This part closes the rear of a servo motor's frame and carries rear bearing, brake and resolver. Distances run rearward from the joint with the frame; y is up. 4,000 a year.

- Frame: bore 74.00 to 74.02 mm, the stator's end 4 mm inside it; four M3 threads at (±36.8, ±20.8); a 3 mm dowel at (19, 36).
- Circuit board, 68 mm across with a 42 mm bore; the tabs at its rim reach to 7 mm.
- Bearing 32 × 9 mm at 7 to 16 mm, free to slide, loaded with 196 N.
- Brake magnet, 65.98 mm across, its front face at 29.22 mm, held by three M3 on a 57 mm circle at 15°, 135° and 255°; torque 4.9 N m. A 3 mm pin in its underside, at 33.22 mm, clocks it and reaches 34.6 mm from the axis. The resolver in it must run true to the bearing. Brake plates 63 mm across lie in front of it.
- Cover: joint at 20 mm, four M3 at (±24.5, ±36).
- Cable block on top, at y = 40: two M3 at x = ±10, 9.5 mm back. Wires enter there and go forward and back.
- Protective earth, as the windings run at 230 V: the earth wire comes in with the others and ends in an M3 ring terminal, screwed to bare metal of the housing in front of the floor. Frame and cover are earthed through their joints with the housing.
- IP65, 120 °C.

Rooms on both sides of a floor, posts and wire ways make this a casting. At 4,000 a year it is die-cast in A380, and its seats, front face and posts are machined.

A 73.97 mm spigot, 3 mm long, centres the housing and carries an O-ring. The dowel only clocks it, in a 3.2 mm hole, so the two don't fight.

The bearing sits in a hub on a 3 mm floor. Its 32.01 mm seat lets it slide, and a groove takes an O-ring against creep. Behind it a collar bored to 66 mm centres the magnet. Seat, collar and post faces are cut in one chucking, which keeps the resolver true.

Three posts, 6.6 mm wide, take the brake's screws; 4.9 N m puts 57 N across each. The plates hang between them.

A 10 × 8 mm port in the top leads into a duct 14 mm wide. An 18 mm gap in the collar lets the wires continue rearward.

The earth terminal's screw goes into the foot of the post at 135°, as the floor alone is too thin for its thread. Its seat, the front face and the spots round the cover's screws are kept free of paint, so that the earth reaches frame and cover.

CAD program (CadQuery, mm):

```python
"""Rear housing.

z runs rearward from the joint with the frame; a station (..._AT) counts from the frame's mounting face, 74 mm in front of that joint.
"""

from math import cos, hypot, radians, sin, tan
import cadquery as cq

SLIP = 0.03
LEAD_IN = 0.5
EDGE = 0.3
CAST_R, CORE_DRAFT = 1, 1.5
TAP_DRILL = {2.5: 2.05, 3: 2.5, 4: 3.3}
CLEAR = {2.5: 2.9, 3: 3.4}
DRILL_POINT, UNDER_TAP = 140, 1.5
DOWEL_D = 3
DOWEL_SLIP = 0.04
DOWEL_DEPTH = 4.5
SQUARE = 80
REAR_BEARING, REAR_BEARING_AT = (15, 32, 9, 20.4), 81  # 6002
REAR_BEARING_END = REAR_BEARING_AT + REAR_BEARING[2]
WAVE_GAP = 2
CREEP_AT, CREEP_DEPTH = 84.8, 0.85  # groove of a greased O-ring: the outer ring can't creep round, but slides with 20 N
FRAME_L = 74
BARREL_D = 78.5
LAND_W, LAND_R, BLEND_R, LAND_DRAFT = 48, 2.5, 1.5, 2
TIE_X = 36.8
TIE_Y = 20.8
REAR_DOWEL, DOWEL_HOLE = (19, 36), 3.2  # the spigot alone centres the rear housing; the dowel clocks it in a clearance hole
STATOR_D = 74
REAR_AT, REAR_L = FRAME_L, 20
EAR_T, PAD_FROM, PAD_W, PAD_R = 3, 1, 55, 0.8
SIDE_W, SIDE_H = 32, 39.5
FLATS, FLATS_TO = 66, 16
REAR_SPIGOT_L = 3
REAR_GLAND_W = 1.4
REAR_GLAND_DEPTH = 0.75
REAR_SPIGOT_D, REAR_SEAT_D = STATOR_D - SLIP, REAR_BEARING[1] + 0.01
ROOM_D, ROOM_STEP, ROOM_STEP_Z = 69.4, 0.6, 7.6  # narrower behind the board
CORING_D, CORING_Z, CORING_X, CORING_Y = 5, 7.2, 18, 35.5
FLOOR_Z, WELL_Z, WELL_D = 13, 16, 64.6  # both sides of the floor; the brake's plates hang in the well behind it
SEAT_HUB_D, SEAT_HUB_Z, SEAT_HUB_END = 39, 6.5, 17.5
COLLAR_OUT, COLLAR_L, COLLAR_R, COLLAR_GAP = 69.5, 18, 0.6, 18  # centres brake and resolver
POST_W = 6.6
POST_R = 2.8
EARTH_THREAD, EARTH_DRILLED = 6, 9  # in the foot of a post
DUCT_W, DUCT_FROM, DUCT_TO, DUCT_Z = 14, 29.5, 36.3, 5.5  # wire duct
PORT_W, PORT_L, PORT_R, PORT_Z, PORT_DRAFT = 10, 8, 2, 11, 3  # wire port under the cable block
COVER_SCREW_X, COVER_SCREW_Y, COVER_THREAD = 24.5, 36, 7
BRAKE_D = 66
BRAKE_PCD = 57
BRAKE_ANGLE = 135
BRAKE_THREAD = 7
PIN_SLOT_L = 7
PLATE_AT = REAR_BEARING_END + WAVE_GAP
PLATE_T = 2.8
DISC_AT = PLATE_AT + PLATE_T
DISC_T = 3.5
ARMATURE_T = 4.8
AIR_GAP = 0.12  # when new; the spacers are ground in grades, and picked to hold it within 0.02
SPACER_L = DISC_T + ARMATURE_T + AIR_GAP
MAGNET_AT = DISC_AT + SPACER_L
POST_Z = MAGNET_AT - REAR_AT
BLOCK_SCREW_X = 10
BLOCK_SCREW_Y = 9.5
BLOCK_THREAD = 5.3
BLOCK_DRILLED = 6.1


def polar(radius, angle):
    return radius * cos(radians(angle)), radius * sin(radians(angle))


def circle_of(diameter, count, start=0):
    return [polar(diameter / 2, start + k * 360 / count) for k in range(count)]


def corners(x, y):
    return [(x, y), (-x, y), (-x, -y), (x, -y)]


TIE_SCREWS = corners(TIE_X, TIE_Y)
BRAKE_SCREWS = circle_of(BRAKE_PCD, 3, BRAKE_ANGLE)
COVER_SCREWS = corners(COVER_SCREW_X, COVER_SCREW_Y)
BLOCK_SCREWS = [(BLOCK_SCREW_X, BLOCK_SCREW_Y), (-BLOCK_SCREW_X, BLOCK_SCREW_Y)]
EARTH_SCREW = BRAKE_SCREWS[0]


def at(z):
    return cq.Workplane("XY", origin=(0, 0, z))


def turned(points):
    """A round piece, from the (radius, z) corners of half its section."""
    return cq.Workplane("XZ").polyline(points).close().revolve(360, (0, 0, 0), (0, 1, 0))


def rounded(width, height, radius):
    return cq.Sketch().rect(width, height).vertices().fillet(radius)


def bore(d, depth, drilled=None, drill_d=None, mouth=0.0):
    """A blind hole toward -z: d to depth, the drill's own size further on, and its point."""
    drilled, r = drilled or depth, (drill_d or d) / 2
    points = [(0, 0), (d / 2 + mouth, 0), (d / 2, -mouth), (d / 2, -depth), (r, -depth), (r, -drilled), (0, -drilled - r / tan(radians(DRILL_POINT / 2)))]
    return turned(list(dict.fromkeys(points)))


def tapped(d, depth, drilled=None, mouth=0.0):
    return bore(d, depth, drilled or depth + UNDER_TAP, TAP_DRILL[d], mouth)


def from_front(z, places):
    return [cq.Location((x, y, z), (180, 0, 0)) for x, y in places]


def from_rear(z, places):
    return [cq.Location((x, y, z)) for x, y in places]


def outline(z, length, barrel_d, upright, level, blend=BLEND_R, slope=LAND_DRAFT, flats=None):
    """A length of housing from z on: a barrel with four lands. upright and level: (width, height, corner radius)."""
    shape = at(z).circle(barrel_d / 2).extrude(length)
    if flats:
        shape = shape.intersect(at(z).rect(flats, SQUARE).extrude(length))
    for angle, (width, height, radius) in zip((0, 90, 180, 270), (upright, level) * 2):
        foot, rise = height / 2, height / 2 * tan(radians(slope))
        land = (
            at(z)
            .polyline([(width / 2, height), (-width / 2, height), (-width / 2 - rise, foot), (width / 2 + rise, foot)])
            .close()
            .extrude(length)
            .edges("|Z").edges(">Y").fillet(radius)
        )
        shape = shape.union(land.rotate((0, 0, 0), (0, 0, 1), angle))
    if blend:
        shape = (
            shape.edges("|Z")
            .filter(lambda e: abs(hypot(e.Center().x, e.Center().y) - barrel_d / 2) < 1e-4)
            .fillet(blend)
        )
    return shape


FRAME_LAND = (LAND_W, SQUARE / 2, LAND_R)
PAD_LAND = (PAD_W, SQUARE / 2, PAD_R)
SIDE_LAND = (SIDE_W, SIDE_H, LAND_R)


def wire_duct():
    """Leads from under the cable block back into the cover."""
    return (
        cq.Workplane("XY", origin=(0, (DUCT_FROM + DUCT_TO) / 2, REAR_L + 1))
        .placeSketch(rounded(DUCT_W, DUCT_TO - DUCT_FROM, 2))
        .extrude(DUCT_Z - REAR_L - 1, taper=CORE_DRAFT)
    )


def wire_port():
    return (
        cq.Workplane("XZ", origin=(0, SQUARE / 2, PORT_Z))
        .placeSketch(rounded(PORT_W, PORT_L, PORT_R))
        .extrude(SQUARE / 2 - DUCT_TO + 1.5, taper=PORT_DRAFT)
    )


def pad_coring():
    """Four blind holes that thin the corners of the pads; the cover's gasket closes them."""
    return (
        at(REAR_L)
        .pushPoints(corners(CORING_X, CORING_Y))
        .circle(CORING_D / 2)
        .extrude(CORING_Z - REAR_L, taper=2)
        .faces("<Z").edges().fillet(CAST_R)
    )


def rear_room():
    """Room for end turns, board and wires, round the bearing's hub."""
    lean = tan(radians(CORE_DRAFT))

    def wall(z, step=0.0):
        return ROOM_D / 2 - (z + REAR_SPIGOT_L) * lean - step, z

    mouth, hub = -REAR_SPIGOT_L, SEAT_HUB_D / 2
    room = turned([(0, mouth), wall(mouth), wall(ROOM_STEP_Z), wall(ROOM_STEP_Z + 1, ROOM_STEP), wall(FLOOR_Z, ROOM_STEP),
                   (hub, FLOOR_Z), (hub - (FLOOR_Z - SEAT_HUB_Z) * lean, SEAT_HUB_Z), (0, SEAT_HUB_Z)])
    return room.faces(">Z").edges().fillet(CAST_R)


def well_plan(z):
    """The well's outline at z, with notches round the posts that carry the brake."""
    play = (POST_Z - z) * tan(radians(CORE_DRAFT))
    radius, reach = WELL_D / 2 - play, 2 * POST_W
    post = (
        at(z)
        .center((BRAKE_PCD - POST_W + reach) / 2, 0)
        .rect(reach + 2 * play, POST_W + 2 * play)
        .extrude(1)
        .edges("|Z").fillet(POST_R + play)
    )
    plan = at(z).circle(radius).extrude(1)
    for k in range(3):
        plan = plan.cut(post.rotate((0, 0, 0), (0, 0, 1), BRAKE_ANGLE + k * 120), clean=False)
    plan = (
        plan.edges("|Z")
        .filter(lambda e: abs(hypot(e.Center().x, e.Center().y) - radius) < 1e-4 and abs(e.Center().y) > 1e-4)
        .fillet(1.5 * CAST_R - play)
    )
    return plan.faces("<Z").wires().val()


def brake_well():
    """Room for the brake's plates, between the posts and round the bearing's hub."""
    well = cq.Workplane(obj=cq.Solid.makeLoft([well_plan(POST_Z), well_plan(WELL_Z)]))
    hub = at(WELL_Z).circle(SEAT_HUB_D / 2).extrude(SEAT_HUB_END - WELL_Z, taper=CORE_DRAFT)
    return well.cut(hub).faces("<Z").edges().fillet(CAST_R)


def rear_blank():
    """The rear housing without its holes and bores."""
    blank = (
        outline(0, EAR_T, BARREL_D, FRAME_LAND, FRAME_LAND)
        .union(outline(PAD_FROM, FLATS_TO - PAD_FROM, BARREL_D, PAD_LAND, SIDE_LAND, blend=0, flats=FLATS))
        .union(outline(FLATS_TO, REAR_L - FLATS_TO, BARREL_D, PAD_LAND, SIDE_LAND, blend=0))
        .union(at(0).circle(REAR_SPIGOT_D / 2).extrude(-REAR_SPIGOT_L))  # spigot
        .union(at(REAR_L).circle(COLLAR_OUT / 2).extrude(COLLAR_L, taper=1))  # collar round the brake
    )
    blank = (
        blank.edges()
        .filter(lambda e: abs(e.Center().z - REAR_L) < 1e-3)
        .sort(lambda e: e.Length())[-1]
        .fillet(COLLAR_R)
    )
    gap = (  # its gap for the wires
        at(REAR_L)
        .center(0, BRAKE_D / 2)
        .rect(COLLAR_GAP, COLLAR_GAP / 2)
        .extrude(COLLAR_L, taper=-CORE_DRAFT)
    )
    for hollow in (gap, rear_room(), brake_well(), wire_duct(), wire_port(), pad_coring()):
        blank = blank.cut(hollow)
    return blank


def collar_bore():
    """From the collar's mouth to the faces of the posts."""
    brake, end = BRAKE_D / 2, REAR_L + COLLAR_L
    return [(brake + LEAD_IN, end), (brake, end - LEAD_IN), (brake, POST_Z)]


spigot, seat, creep = REAR_SPIGOT_D / 2, REAR_SEAT_D / 2, CREEP_AT - REAR_AT
housing = (
    rear_blank()
    .cut(turned([  # O-ring groove and lead-in of the spigot
        (spigot + 1, 0), (spigot - REAR_GLAND_DEPTH, 0), (spigot - REAR_GLAND_DEPTH, -REAR_GLAND_W), (spigot, -REAR_GLAND_W),
        (spigot, EDGE - REAR_SPIGOT_L), (spigot - EDGE, -REAR_SPIGOT_L), (spigot + 1, -REAR_SPIGOT_L)]))
    .cut(turned([  # bearing seat with its O-ring groove
        (0, SEAT_HUB_Z), (seat + LEAD_IN, SEAT_HUB_Z), (seat, SEAT_HUB_Z + LEAD_IN), (seat, creep), (seat + CREEP_DEPTH, creep),
        (seat + CREEP_DEPTH, creep + REAR_GLAND_W), (seat, creep + REAR_GLAND_W), (seat, SEAT_HUB_END - EDGE), (seat + EDGE, SEAT_HUB_END),
        (0, SEAT_HUB_END)]))
    .cut(turned([(0, REAR_L + COLLAR_L), *collar_bore(), (0, POST_Z)]))
    .cut(  # slot for the brake's pin
        at(REAR_L + COLLAR_L).center(0, -BRAKE_D / 2).rect(DOWEL_D + DOWEL_SLIP, 2 * DOWEL_D).extrude(-PIN_SLOT_L))
    .cut(at(0).pushPoints(TIE_SCREWS).circle(CLEAR[3] / 2).extrude(EAR_T))
)
for hole, places in ((tapped(3, BRAKE_THREAD), from_rear(POST_Z, BRAKE_SCREWS)),
                     (tapped(3, COVER_THREAD), from_rear(REAR_L, COVER_SCREWS)),
                     (tapped(3, EARTH_THREAD, EARTH_DRILLED), from_front(FLOOR_Z, [EARTH_SCREW])),
                     (bore(DOWEL_HOLE, DOWEL_DEPTH, mouth=EDGE), from_front(0, [REAR_DOWEL])),
                     (tapped(3, BLOCK_THREAD, BLOCK_DRILLED), [cq.Location((x, SQUARE / 2, z), (-90, 0, 0)) for x, z in BLOCK_SCREWS])):
    for place in places:
        housing = housing.cut(hole.val().moved(place))

result = housing
```
